An air cylinder of 150 mm bore lifts an arm through a rod end whose ball, 31 mm wide and bored 25, sits between two welded lugs, each 12 thick and reamed 25, with 32 between them. This part joins them and must slide out for service; a washer of 50 mm on each outer face of the lugs keeps it in, held by a countersunk M10 screw that reaches 17 mm past the washer. At 0.8 MPa the cylinder pushes with 14.1 kN and the rod end swings through the whole lift, indoors, and 120 are needed a year.

The pin is in double shear. At each lug's inner face the thread has already hollowed it, so 412 mm² carry 7.1 kN: 17 MPa. Bending in the middle, where it is solid, gives about 66 MPa. Both are low, but the ball and lugs work on its surface, so I turn it from quenched and tempered 42CrMo4, which needs no hardening afterwards. It is oiled, since plating would eat the fit.

The diameter is 24.98 in holes of 25, so it slides in by hand with hardly any play. Over the lugs there are 56 mm; the pin is 55.6, so the washers seat on the lugs before they touch it.

Each end is tapped M10, 20 deep, for a screw that needs 17. The two drillings stop 6.6 mm apart. Chamfers of 1.5 lead the pin through the ball.

The model, in CadQuery:

```python
"""Lug pin."""

import cadquery as cq

FIT = 0.02  # what a fixed pin or a g6 journal is under its bore
PIN_THREAD = 20
LUG_T = 12
LUG_GAP = 32
LUG_PIN_D = 25
G18, G14, G12 = 9.73, 13.16, 20.96  # ISO 228 pipe threads
PITCH = {5: 0.8, 6: 1, 8: 1.25, 10: 1.5, 12: 1.75, 16: 2, 20: 2.5, 24: 2, 25: 1.5, 32: 1.5, G18: 0.907, G14: 1.337, G12: 1.814}
TAP_DRILL = {5: 4.2, 6: 5, 8: 6.8, 10: 8.5, 12: 10.2, 16: 14, 20: 17.5, 24: 22, G14: 11.8, G12: 19.25}


def tapped(body, d, depth, *ends):
    """Blind threads, drilled three pitches deeper; each end selects the face they start from."""
    for end in ends:
        body = body.faces(end).workplane().cboreHole(TAP_DRILL[d], d, depth, depth + 3 * PITCH[d])
    return body


d = LUG_PIN_D
half = LUG_GAP / 2 + LUG_T

pin = cq.Workplane("XY").circle((d - FIT) / 2).extrude(half - 0.2, both=True).faces("<Z or >Z").edges().chamfer(1.5)
pin = tapped(pin, 10, PIN_THREAD, "<Z", ">Z")

result = pin
```
